- Part of a sliding yoke that holds a track's front wheel: it ties the two arms together just behind the wheel.
- Datum: the wheel's axle lengthwise, the arms' mid-height vertically.
- Arms: 20 mm thick, 110 high, inner faces 118 mm apart.
- Deck between the arms: 6 mm thick, underside 43 mm above mid-height.
- Wheel: its rim reaches 180 mm behind the axle.
- Frame: begins 212 mm behind the axle. The yoke can slide 85 mm further into it. The arms run on bars whose upper faces are 55.75 mm below mid-height and whose inner faces are 110 mm apart.
- Load: 15 kN sideways at the wheel, shared by both arms.
- Mud and gravel; 300 a year.

The sideways load bends the arms like the legs of a portal, and this plate is the crossbar. It stands as far forward as the wheel allows: its front face is 190 mm behind the axle, which leaves 10 mm to the rim.

If the axle gave the arms no fixity, and the arms behind the plate no help, each corner would see 7.5 kN x 190 mm = 1.43 kN m. In a plate 96 mm high and 20 thick that is 223 MPa, below the 345 of S355. The thickness equals that of the arms.

It is a plain rectangle of 118 x 96 mm, plasma cut and welded in. The top meets the deck. The foot ends 2 mm above the arms' lower edges, because the plate is wider than the gap between the bars and has to pass over them as the yoke slides back.

The model, in CadQuery:

```python
"""Cross plate, drawn lying flat: x runs across the yoke from its middle, y up from the arms' mid-height, and z to the rear
from the plate's front face, which is 190 mm behind the wheel's axle."""

import cadquery as cq

INNER = 80
ARM_H = 110
ARM_T = 20
SIDE_PLAY = 2
FORK = INNER - SIDE_PLAY / 2
ARM_INSIDE = FORK - ARM_T
DECK_T = 6
DECK_DROP = 6
CROSS_T = 20

CROSS_TOP, CROSS_FOOT = ARM_H / 2 - DECK_DROP - DECK_T, 2 - ARM_H / 2

result = (
    cq.Workplane("XY")
    .moveTo(0, (CROSS_TOP + CROSS_FOOT) / 2)
    .rect(2 * ARM_INSIDE, CROSS_TOP - CROSS_FOOT)
    .extrude(CROSS_T)
)
```
